Two of these carry the equipment in each side pod of a driverless car carrier: in one pod a 120 kg battery on a tray, in the other a plate of control gear on rubber mounts. Each runs outward from the chassis beam across the pod's steel floor. From the corner of beam and floor, the fixings are M8: the tray's at 20 mm, the mounts' at 20 and 310 mm, with studs 16 mm long. The pod's side cover has its inner face at 342 mm. There it steps outward, and the top of that step is 67 mm above the floor; the tray reaches out over it. Allow 1.2 kN on each for the battery with bumps. Make 400 a year.

The tray has to pass over the cover's step, and that sets the height: at 70 mm above the floor it clears the step by 3 mm. A 70 × 20 mm flat bar of S355 stood on edge gives this height directly, and sawing is the only cut. It is 335 mm long, which leaves 7 mm to the side cover.

Standing on the floor along its whole length and welded to floor and beam, the bar hardly bends under 1.2 kN. Its 20 mm thickness is there for the threads: M8 leaves 6 mm of steel on each side. Both holes, at 20 and 310 mm, are tapped 20 mm deep, so a 16 mm stud seats fully. Every bar gets both, although the tray uses only the inner one, so one piece serves both pods.

The model, in FreeCAD:

```python
"""Runner, drawn at the carrier's x and z but centred on y = 0: x runs outward, and the corner of beam and floor is at x = 510, z = 66."""

import FreeCAD as App
import Part
from FreeCAD import Vector

PITCH = {3: 0.5, 4: 0.7, 5: 0.8, 6: 1, 8: 1.25, 10: 1.5, 12: 1.75, 16: 2, 20: 2.5}  # ISO 261
PLATE = 10  # chassis plate
WELL_X = 500
BEAM_X = WELL_X + PLATE
BUMPER_Z, BUMPER_T = 60, 6
BUMPER_TOP = BUMPER_Z + BUMPER_T
WAIST_X = 855
RUNNER_T = 20
RUNNER_TOP = 136
RUNNER_XS = (530, 820)


def drill(shape, d, depth, places):
    """Holes into the faces that the places stand on."""
    return shape.cut([Part.makeCylinder(d / 2, depth, p, Vector(0, 0, -1)) for p in places])


def tap(shape, d, depth, places):
    """Blind threads, each with its core hole three pitches deeper."""
    shape = drill(shape, d, depth, places)
    return drill(shape, round(d - PITCH[d] + 0.01, 1), depth + 3 * PITCH[d], places)


runner = Part.makeBox(WAIST_X - 10 - BEAM_X, RUNNER_T, RUNNER_TOP - BUMPER_TOP,
                      Vector(BEAM_X, -RUNNER_T / 2, BUMPER_TOP))
runner = tap(runner, 8, 20, [Vector(x, 0, RUNNER_TOP) for x in RUNNER_XS])

result = runner
Part.show(result)
```
